A robot's hip is tipped by an air cylinder that hangs between two plates and rocks through about 6°. Your part is the cylinder's rod-end head, which also carries the rocking pivots. We build four a year.

Datum: the crossing of rod axis and pivot axis. The plates' inner faces are 17 mm to each side. From each a fixed steel pin, 4.7 mm thick, reaches in to 7 mm from the rod axis; it is screwed in from outside once the head is in place. The plates end in a 6 mm radius round the pins.

Above, the rod's end fitting comes down to 7 mm over the pivot axis. Below hangs a barrel with a 25 mm bore and a 41 mm flange, held by eight M2 screws on a 36.5 mm circle. A 1.2 mm ring lies in the joint.

The 5 mm rod runs in a bronze bush, 8 mm outside and 6 mm long, and is sealed by an O-ring of 1.5 mm cord. A 10 mm rubber bumper strikes the head inside. Air enters by an M3 stud, 6 mm long. The working thrust is 270 N, at 5.5 bar; the supply can reach 6.9 bar.

At full supply pressure the thrust is 339 N, or 170 N on each pivot. Over 9 mm of a 4.7 mm pin that is 4 MPa, low enough for the pins to run straight in acetal without bushes. The head is turned from bar, and its cross holes are drilled on the mill.

The body is 32 mm across, which leaves 1 mm to each plate. The 41 mm flange is wider than the gap, so it has to hang below the plates. I put the joint face 12 mm under the pivots; the 4 mm flange then clears the plates' rounded ends by 2 mm. The top stops 6 mm above the pivots, 1 mm short of the rod's fitting.

The bush is pressed in from the top and closes the O-ring's groove behind it. A 4 mm spigot centres the barrel.

The air port lies at right angles to the pivots. Its passage comes out 8.3 mm from the axis, clear of the bumper.

The model, in FreeCAD:

```python
"""Lift head, drawn upside down: z = 0 is the joint face, and the barrel lies toward +z.
The pivots' axis runs along y at z = -12."""

import math

import FreeCAD as App
import Part
from FreeCAD import Vector

X, Y, Z = Vector(1, 0, 0), Vector(0, 1, 0), Vector(0, 0, 1)
LEFT, RIGHT = -1, 1
SIDES = (LEFT, RIGHT)
THREAD_PITCH = {2: 0.4, 3: 0.5}
DRILL_POINT = 118
LEAD = 0.4  # lead-in of seats and spigots
PLAY = 0.05
PLATE = 6
BORE, OUTSIDE, FLANGE, CIRCLE = 25, 32, 41, 36.5
HEAD_L, PORT_Z = 18, 12
HEAD_FLANGE = 4
FLANGE_SCREWS = 8
PORT_STUD = 6
SPIGOT = 4
SPOT_D, SPOT_DEPTH, AIR_D = 5.2, 0.4, 2
GLAND_DEPTH = 1.25
GLAND_W = 2
ROD_D = 5
ROD_CLEAR = 5.4
ROD_BUSH_D, ROD_BUSH_L = 8, 6
LIFT_GAP = 34
TRUNNION_Z = 12
TRUNNION_D = 4.7
TRUNNION_L = 16
TRUNNION_FLOAT = 0.2
TRUNNION_END = LIFT_GAP / 2 + PLATE - TRUNNION_L  # from the cylinder's axis


def pilot(kind, d, depth):
    """Diameter and depth of the drill that goes first."""
    if kind == "tap":
        return d - THREAD_PITCH[d], depth + 2 * THREAD_PITCH[d]
    return d, depth


def turned(corners):
    """A turned piece, from the corners (radius, z) of half its section."""
    points = [Vector(x, 0, z) for x, z in corners]
    outline = Part.makePolygon(points + points[:1])
    return Part.Face(outline).revolve(Vector(0, 0, 0), Z, 360)


def holes(kind, d, depth, along, *places):
    """Like holes, as solids to cut away. kind: drill, flat (a flat bottom) or tap.
    depth is that of the full diameter or thread."""
    (core, deep), r = pilot(kind, d, depth), d / 2
    point = 0 if kind == "flat" else core / 2 / math.tan(math.radians(DRILL_POINT / 2))
    corners = [(0, -0.2), (r, -0.2), (r, depth), (core / 2, depth), (core / 2, deep), (0, deep + point)]
    tools = []
    for spot in places:
        tool = turned(dict.fromkeys(corners))
        tool.Placement = App.Placement(spot, App.Rotation(Z, along))
        tools.append(tool)
    return tools


def flange_places():
    angles = [math.radians((k + 0.5) * 360 / FLANGE_SCREWS) for k in range(FLANGE_SCREWS)]
    return [Vector(CIRCLE / 2 * math.cos(a), CIRCLE / 2 * math.sin(a), 0) for a in angles]


def head_section():
    """Spigot for the barrel, flange and body; inside, the rod's gland behind the seat of its bush."""
    bore, outside, flange = BORE / 2, OUTSIDE / 2, FLANGE / 2
    spigot, tip = bore - PLAY, -HEAD_L
    seat, gland, floor = ROD_BUSH_D / 2, ROD_D / 2 + GLAND_DEPTH, tip + ROD_BUSH_L
    return [(ROD_CLEAR / 2, SPIGOT), (spigot - LEAD, SPIGOT), (spigot, SPIGOT - LEAD), (spigot, 0),
            (flange, 0), (flange, -HEAD_FLANGE), (outside, -HEAD_FLANGE),
            (outside, tip + 1), (outside - 1, tip),
            (seat + LEAD, tip), (seat, tip + LEAD), (seat, floor), (gland, floor),
            (gland, floor + GLAND_W), (ROD_CLEAR / 2, floor + GLAND_W)]


def head_holes():
    outside = OUTSIDE / 2
    port = Vector(outside, 0, -PORT_Z)
    bores = [*holes("tap", 2, HEAD_FLANGE + 0.8, -Z, *flange_places()),
             *holes("drill", AIR_D, SPIGOT + PORT_Z, -Z, Vector(outside - PORT_STUD - 1.7, 0, SPIGOT)),
             *holes("flat", SPOT_D, SPOT_DEPTH, -X, port),
             *holes("tap", 3, PORT_STUD + 1.2, -X, port)]
    depth = outside - TRUNNION_END + TRUNNION_FLOAT
    for side in SIDES:
        bores += holes("flat", TRUNNION_D + PLAY, depth, Y * -side, Vector(0, side * outside, -TRUNNION_Z))
    return bores


part = turned(head_section())
for bore in head_holes():
    part = part.cut(bore)

result = part.removeSplitter()
Part.show(result)
```
